A leg brace stands on the wearer's foot through a plate on either side of the heel, and this is that plate. Take the ankle's pivot as datum. A 6 mm steel pin is fixed in the plate there, and the leg's bar swings on it. The bar carries an 8 mm bush, 17 mm straight below the pin when the leg is upright; the plate must stop this bush after 38 degrees backward and 35 degrees forward. The foot shell offers a flat side with M4 threads 40 and 62 mm below the pivot, and its floor lies 80 mm below. A rim 2.5 mm high stands round that side and takes the plate's moment off the screws. The room inside the rim is 40.6 mm wide at its open top, 32 mm below the pivot, and narrows to 28.3 mm at its foot, 70.2 mm below, measured as if the corners there were sharp; they are rounded to a radius of 8.2 mm. The plate must fill this room with 0.2 mm to spare all round. Between that side and the bar there are 4 mm, of which a bearing flange takes 1 mm. A foot that lands on an edge may push 100 N sideways at the pin. It meets dust and sweat. Eighty are needed a year.

The gap leaves exactly 3 mm for the plate, so strength has to come from the material: aluminium 7075-T6, laser-cut, tumbled and anodised. Only the pin's 6 mm seat needs accuracy, and it is reamed after cutting.

A curved slot of 17 mm radius limits the ankle. It is 8.3 mm wide, so the 8 mm bush runs free, and its ends are drawn in to allow for that play and still stop the bush at 38 and 35 degrees.

The slot weakens the plate. About 14 mm below the pin, only 12.4 mm of metal is left beside it: a side push of 100 N gives 1,400 N mm over 18.6 mm³, or 75 MPa. At the upper screw it is 4,000 over 50 mm³, or 81 MPa. 7075-T6 carries both easily. The outline swells to 43 mm to leave that metal beside the slot. Further down it tapers to fit inside the foot shell's rim with 0.2 mm of play, which laser cutting holds.

Two 4.5 mm holes take the M4 screws. The plate is symmetrical fore and aft apart from the slot, and turning it over serves the other side.

CAD program (CadQuery, mm):

```python
"""Stirrup."""

import math
import cadquery as cq

ANKLE_RANGE = (-35, 38)
CLEAR = {2: 2.4, 2.5: 2.9, 3: 3.4, 4: 4.5, 5: 5.5}
ANKLE_PIN_D = 6
ANKLE_STOP_R = 17
ANKLE_STOP_D = 8
STIRRUP_T = 3
STIRRUP_SCREWS = (-40, -62)
STIRRUP = [(-13, 12, 12), (13, 12, 12), (22, -20, 20), (14, -70, 8), (-14, -70, 8), (-22, -20, 20)]


def polar(radius, angle):
    """The point at a radius and an angle in degrees about the ankle pin."""
    return radius * math.cos(math.radians(angle)), radius * math.sin(math.radians(angle))


stirrup = cq.Workplane("XY").polyline([(x, y) for x, y, _ in STIRRUP]).close().extrude(STIRRUP_T)
for x, y, radius in STIRRUP:
    stirrup = stirrup.edges(cq.selectors.NearestToPointSelector((x, y, STIRRUP_T / 2))).fillet(radius)

spare = math.degrees(0.15 / ANKLE_STOP_R)  # the slot is wider than the stop bush
start = -90 - ANKLE_RANGE[1] + spare
end = -90 - ANKLE_RANGE[0] - spare
middle = (start + end) / 2
inner = ANKLE_STOP_R - (ANKLE_STOP_D + 0.3) / 2
outer = ANKLE_STOP_R + (ANKLE_STOP_D + 0.3) / 2
slot = (
    cq.Workplane("XY")
    .moveTo(*polar(outer, start))
    .threePointArc(polar(outer, middle), polar(outer, end))
    .tangentArcPoint(polar(inner, end), relative=False)
    .threePointArc(polar(inner, middle), polar(inner, start))
    .tangentArcPoint(polar(outer, start), relative=False)
    .close()
    .extrude(STIRRUP_T)
)

result = (
    stirrup.cut(slot)
    .faces(">Z")
    .workplane(origin=(0, 0, STIRRUP_T))
    .hole(ANKLE_PIN_D)
    .faces(">Z")
    .workplane(origin=(0, 0, STIRRUP_T))
    .pushPoints([(0, z) for z in STIRRUP_SCREWS])
    .hole(CLEAR[4])
)
```
